Each wheel of a rail-guided pallet vehicle turns on a 25 mm stub axle. The housing holds that axle's two bearings in the vehicle's side plate. Distances run along the axle from the plate's outer face, outward positive.

- Side plate: 12 mm steel with a 76 mm hole; it can be drilled and tapped around it. Its top edge is 56 mm above the axle.
- Outer bearing 52 × 18 mm, from +19 to +37; inner bearing 52 × 15 mm, from −63 to −48. Both outer rings need a stop on the side facing the other bearing.
- The rotating hub surrounds the outer bearing: 68 mm bore starting at +11, closed at +39.
- A chain runs from −65 inward.
- Wheel load: up to 7.6 kN at +42, for a moment.
- Housing, bearings and axle must go in and out from outside as one unit.
- Dust and drips; 1,600 a year.

Everything is round and both bearings share one outside diameter, so I turn the housing from C45 and grind a single 52 mm bore right through. That keeps the two seats in line. Circlips in 55 mm grooves back the outer rings, so the bore needs no shoulders.

The nose is 64 mm in diameter. It clears the hub by 2 mm all round and at its end, and still has 4.5 mm of wall outside the groove. The outer bearing takes 7.6 × 97.5/83.5 = 8.9 kN. At the nose's root, 21 mm from that bearing's middle, this gives about 13 MPa.

A 75.7 mm spigot, 14 mm long, locates in the plate. Behind it a cone leads down to a 64 mm tail, so the unit slides in from outside. The 110 mm flange stays just below the plate's top edge. Four countersunk M6 screws on a 92 mm circle hold it. The wheel's 319 N m pulls about 1.7 kN on each of the two lower ones.

The model, in OpenSCAD:

```openscad
// Wheel housing.

$fn = 180;
eps = 0.01;

CLEAR_6 = 6.6;
SINK = 2.24;  // ISO 10642: head diameter over thread diameter
NOSE_D = 64;
NOSE_Z = 37;
WHEEL_BEARING = [25, 33.6, 52, 15];  // 6205, inboard
LOAD_BEARING = [25, 34.2, 52, 18];  // 4205, in the nose
HOUSING_D = 76;
HOUSING_L = 63;
HOUSING_FLANGE_D = 110;
HOUSING_FLANGE_T = 7;
HOUSING_PCD = 92;
// of a housing in the side plate
SPIGOT_PLAY = 0.3;
SPIGOT_L = 14;
HOUSING_TAIL_D = 64;
HOUSING_NECK_Z = -SPIGOT_L - (HOUSING_D - HOUSING_TAIL_D) / 2;
SEAT_UNDER = 0.01;
// DIN 472 52 x 2
BORE_CLIP_T = 2;
BORE_CLIP_GROOVE = 55;
BORE_CLIP_SLOT = 2.15;

SPACER_Z = [WHEEL_BEARING[3] - HOUSING_L, NOSE_Z - LOAD_BEARING[3]];  // the room between a housing's two bearings
BORE_CLIP_Z = [SPACER_Z[0], SPACER_Z[1] - BORE_CLIP_T];  // a circlip backs each outer ring

bore = WHEEL_BEARING[2] - SEAT_UNDER;
spigot = HOUSING_D - SPIGOT_PLAY;
rim = 0.8;  // chamfer on the round edges

// Four places on a pitch circle.
module ring_of(pcd, start) {
    for (k = [0:3])
        rotate([0, 0, start + 90 * k])
            translate([pcd / 2, 0, 0])
                children();
}

// A hole down from z = 0; sink: a 90 degree countersink.
module hole(d, depth, sink) {
    translate([0, 0, -depth - eps])
        cylinder(d = d, h = depth + 2 * eps);
    sink_depth = (sink - d) / 2;
    translate([0, 0, -sink_depth])
        cylinder(r1 = d / 2, r2 = sink / 2 + eps, h = sink_depth + eps);
}

// What a turned piece is revolved from: [diameter, z] all round.
module half_section(steps) {
    polygon([for (s = steps) [s[0] / 2, s[1]]]);
}

module housing() {
    difference() {
        rotate_extrude()
            difference() {
                half_section([
                    [bore, -HOUSING_L + rim],
                    [bore + 2 * rim, -HOUSING_L],
                    [HOUSING_TAIL_D - 2 * rim, -HOUSING_L],
                    [HOUSING_TAIL_D, -HOUSING_L + rim],
                    [HOUSING_TAIL_D, HOUSING_NECK_Z],
                    [spigot, -SPIGOT_L],
                    [spigot, 0],
                    [HOUSING_FLANGE_D, 0],
                    [HOUSING_FLANGE_D, HOUSING_FLANGE_T - rim],
                    [HOUSING_FLANGE_D - 2 * rim, HOUSING_FLANGE_T],
                    [NOSE_D, HOUSING_FLANGE_T],
                    [NOSE_D, NOSE_Z - rim],
                    [NOSE_D - 2 * rim, NOSE_Z],
                    [bore + 2 * rim, NOSE_Z],
                    [bore, NOSE_Z - rim]
                ]);
                for (z = BORE_CLIP_Z)
                    translate([0, z])
                        square([BORE_CLIP_GROOVE / 2, BORE_CLIP_SLOT]);
            }
        translate([0, 0, HOUSING_FLANGE_T])
            ring_of(HOUSING_PCD, 45)
                hole(CLEAR_6, HOUSING_FLANGE_T, SINK * 6);
    }
}

housing();
```
